This part fastens an FC fibre plug to its adapter by hand and stays captive on the plug; 400,000 are needed a year. Distances run back from the plug's nose. The adapter has an M8 x 0.75 male thread, whose end butts on the plug's collar at 4.0 mm. That collar is 7.1 mm across (7.04 at its back edge) and ends at 7.0; a 6.3 mm barrel follows to 14.1, then a 7.5 mm collar to 14.9, then a soft boot 8.0 mm across. A key lies between 2.0 and 4.0, and at least 1.5 mm of it must show when the part is drawn back. The joint takes a 300 N pull in indoor air, and neighbouring plugs leave 12 mm across.

Fingers need grip, and the pull needs a shoulder behind the front collar. I turn the nut from brass C360 bar drawn with a straight knurl, 40 vee grooves 0.25 mm deep, and plate it with nickel.

An inner lip, 6.5 mm in bore and 4.1 mm long, sits between the collars. It can slide 14.1 − 7.0 − 4.1 = 3.0 mm, which bares 1.7 mm of the key. On the front collar it bears on 5.7 mm², so 300 N gives 53 MPa.

The lip starts 6.3 mm from the front, so the nut reaches 3.3 mm over the adapter's end. The thread is 4.8 mm long; 1.5 mm more at the tapping diameter leaves room for the tap's lead. A countersink to 8.2 mm helps it start.

Behind the lip, an 8.3 mm bore clears collar and boot. The outside is 9.2 mm at the plain front and 10 mm over the knurl, which leaves walls of about 0.6 mm.

The part in FreeCAD (millimetres):

```python
"""FC nut. Z = 0 is its front, 0.7 mm behind the plug's nose when the lip bears on the front collar; +Z runs back."""

from math import cos, radians, sin

import FreeCAD as App
import Part
from FreeCAD import Vector

NUT_THREAD, NUT_PITCH, NUT_THREAD_L, NUT_MOUTH_D = 8.0, 0.75, 4.8, 8.2
NUT_D, NUT_L, NUT_PLAIN_D, NUT_PLAIN_L, NUT_AT = 10.0, 14.3, 9.2, 3.8, 0.7
KNURL_TEETH, KNURL_DEPTH, EDGE = 40, 0.25, 0.3
FC_COLLAR_END = 7.0
NUT_LIP_D, NUT_LIP, NUT_SKIRT_D = 6.5, 4.1, 8.3
NUT_FRONT = FC_COLLAR_END - NUT_AT


def spin(outline):
    """Revolves an outline, closed on the axis, about Z."""
    points = [(0, outline[0][1]), *outline, (0, outline[-1][1])]
    wire = Part.makePolygon([Vector(d / 2, 0, z) for d, z in points + points[:1]])
    return Part.Face(wire).revolve(Vector(0, 0, 0), Vector(0, 0, 1), 360)


def bore(d, start, end):
    return Part.makeCylinder(d / 2, end - start, Vector(0, 0, start))


NUT = [
    (NUT_PLAIN_D - 0.4, 0),
    (NUT_PLAIN_D, 0.2),
    (NUT_PLAIN_D, NUT_PLAIN_L),
    (NUT_D + 0.2, NUT_PLAIN_L + 0.5),
    (NUT_D + 0.2, NUT_L - 0.4),
    (NUT_D - 2 * EDGE, NUT_L),
]


def knurl():
    """The section of the straight knurl: vee grooves with a land between them."""
    flank = 360 / KNURL_TEETH / 3
    points = [polar(flank * n, NUT_D / 2 - KNURL_DEPTH * (n % 3 == 0)) for n in range(3 * KNURL_TEETH)]
    return Part.Face(Part.makePolygon(points + points[:1]))


def polar(angle, radius):
    return Vector(radius * cos(radians(angle)), radius * sin(radians(angle)), 0)


nut = knurl().extrude(Vector(0, 0, NUT_L)).common(spin(NUT))
nut = nut.cut(bore(NUT_THREAD, 0, NUT_THREAD_L))
nut = nut.cut(Part.makeCone(NUT_MOUTH_D / 2, NUT_MOUTH_D / 2 - 1, 1))
nut = nut.cut(bore(NUT_THREAD - NUT_PITCH, 0, NUT_FRONT))
nut = nut.cut(bore(NUT_LIP_D, 0, NUT_L))
nut = nut.cut(bore(NUT_SKIRT_D, NUT_FRONT + NUT_LIP, NUT_L))

result = nut
Part.show(result)
```
